- Carries the two charging contacts under a vehicle and insulates them from its frame: 48 V, 40 A, road spray.
- Datum: the underside of a steel shelf, midway between the contacts.
- The shelf has M6 threads at 53 mm to either side and a window of 86 × 54 between them for the bolt heads.
- Contacts: two copper bars, 30 wide, 76 long, 12 thick, side by side 44 apart. Their running faces lie 60 below the shelf.
- Each is held by an M8 bolt in a copper sleeve Ø14, which takes the clamping force.
- The charger's sprung shoes slide along the bars. When free they stand up to 54 below the shelf, and must touch nothing but copper.
- 150 a year.

The block fills the height between shelf and contacts and keeps live copper away from steel screws. Acetal insulates, takes up little water and machines cleanly from flat bar, which suits 150 a year.

It is 130 × 76 × 52, so its underside ends 2 mm above the free shoes. The bars lie 4 mm deep in grooves 30.4 wide. The grooves stop them turning on their single bolts and leave 8 mm of copper proud. Between the grooves stand 13.6 mm of plastic.

Holes of 14.5 pass the copper sleeves, so the bolts never squeeze the plastic, which would creep.

The block's own screws sit in wells 13 across that leave a web of 18 under the shelf. Their heads end about 26 mm above the underside, out of reach of the shoes, with 9 mm of wall to the grooves. These screws do squeeze the plastic, through washers 12 across. At the usual 10 N m they would press the web with about 105 MPa, past acetal's yield of some 65. They are therefore set at 2 N m, which gives about 21 MPa, and with thread locker, which holds them when the web creeps. All cuts are straight grooves and round holes.

The block closes the shelf's window from below, and the shelf is 6 thick, so on a plain top road spray would stand up to 6 mm deep round the bolts of both contacts and bridge them to each other and to the frame. A drain groove in the top, 12 wide and 6 deep, therefore runs midway between the contacts and along the full 76, open at both ends. It passes 4 mm clear of the 24 mm washers under the bolt heads. The film that stays on the top has 9 mm of plastic to cross from a washer to the shelf.

The part in CadQuery (millimetres):

```python
"""Collector block. Insulator; the contacts lie in its grooves, and its screws deep in wells beside them.
A groove across its top drains the shelf's window."""

import cadquery as cq

COLLECTOR_BLOCK = (130, 76, 52)
COLLECTOR_WEB = 18
CONTACT = (30, 76, 12)
CONTACT_PITCH = 44
CONTACT_SINK = 4
CONTACT_SLEEVE = (14, 8.5)
COLLECTOR_DRAIN = (12, 6)  # width and depth


def both(points):
    """Points and their mirror images across the centre line."""
    return [(side * x, *rest) for side in (1, -1) for x, *rest in points]


def drill(d, points, top, depth):
    """Cutter for holes at points, from z = top downward."""
    return cq.Workplane("XY", origin=(0, 0, top)).pushPoints(points).circle(d / 2).extrude(-depth)


COLLECTOR_SCREWS, CONTACTS = both([(53, 0)]), both([(CONTACT_PITCH / 2, 0)])

w, length, h = COLLECTOR_BLOCK
drain = cq.Workplane("XY").rect(COLLECTOR_DRAIN[0], length).extrude(-COLLECTOR_DRAIN[1])
grooves = (
    cq.Workplane("XY", origin=(0, 0, -h))
    .pushPoints(CONTACTS)
    .rect(CONTACT[0] + 0.4, length)
    .extrude(CONTACT_SINK)
)
result = (
    cq.Workplane("XY")
    .rect(w, length)
    .extrude(-h)
    .cut(drain)
    .cut(grooves)
    .cut(drill(CONTACT_SLEEVE[0] + 0.5, CONTACTS, 0, h))
    .cut(drill(6.6, COLLECTOR_SCREWS, 0, h))
    .cut(drill(13, COLLECTOR_SCREWS, -COLLECTOR_WEB, h))
)
```
